We need a cover for the kiosk's electrical box, 120 a year. The box is open to the front, 600 mm wide and 440 mm high outside. Its left and right walls end in flanges that reach 322 mm from the middle. Top and bottom walls just end, level with the flanges.

M4 threads sit in the flanges at ±311 mm across, at 20 mm below and 170 mm above the box's middle. Only service people may take the cover off, with a tool, and they put it back in a tight space, with 17 mm free in front of its bottom edge and at least 80 mm higher up, where the screws are.

Behind it are mains terminals and electronics that give off roughly 80 W, so air has to get out but fingers mustn't get in. The shelf with the toppings is close by, so an odd drip from above is possible.

Nothing rests on this cover, so 1 mm galvanised sheet will do, laser cut and bent. It measures 644 x 446 mm and lies on the box's side flanges.

Top and bottom edges turn back 10 mm over the box's walls, with 2 mm of gap. They stiffen the long edges, cover the raw ends of those walls and send a drip from above past the joint. The sides stay flat, since the flanges already back them.

Four 4.5 mm holes take M4 x 8 button head screws with a 2.5 mm hex socket, so the cover comes off only with a tool. With thumb screws, anyone who opens the kiosk to refill it could bare the mains terminals. The 80 mm free in front of the screws leaves room for the hex key.

Sixty slots of 64 x 6 mm in the middle open about 0.023 m² for the warm air. At 6 mm wide they stop a 12 mm test finger. Bridges of 10 mm between them keep the thin sheet from going limp.

How warm the box gets at 80 W is still to be measured.

CAD program (CadQuery, mm):

```python
"""Box lid. The origin is the middle of the box's back; x runs across, y up and z out to the front."""

import cadquery as cq

CLEAR = {3: 3.4, 4: 4.5, 5: 5.5, 6: 6.6, 8: 9}  # clearance holes, ISO 273
VENT = ((64, 6), (74, 16), (4, 15))
LID_T = 1
BOX_SIZE = (600, 440, 125)
BOX_FLANGE = 22


def folded(wide, half, low, top, r):
    """A block along x from low to top, its two upper long edges rounded."""
    return (
        cq.Workplane("XY", origin=(0, 0, low))
        .box(2 * wide, 2 * half, top - low, centered=(True, True, False))
        .edges("|X and >Z")
        .fillet(r)
    )


LID_SCREWS = [(s * (BOX_SIZE[0] + BOX_FLANGE) / 2, y) for s in (-1, 1) for y in (-20, 170)]  # M4 x 8 button head, hex socket: mains behind, so no thumb screws

wide, half, top = BOX_SIZE[0] / 2 + BOX_FLANGE, BOX_SIZE[1] / 2 + 3 * LID_T, BOX_SIZE[2] + LID_T
slot, pitch, count = VENT

result = (
    folded(wide, half, top - 10, top, 2 * LID_T)
    .cut(folded(wide, half - LID_T, top - 10, top - LID_T, LID_T))
    .faces(">Z")
    .workplane(origin=(0, 0, top))
    .rarray(*pitch, *count)
    .slot2D(*slot)
    .cutBlind(-LID_T)
    .faces(">Z")
    .workplane(origin=(0, 0, top))
    .pushPoints(LID_SCREWS)
    .hole(CLEAR[4], LID_T)
)
```
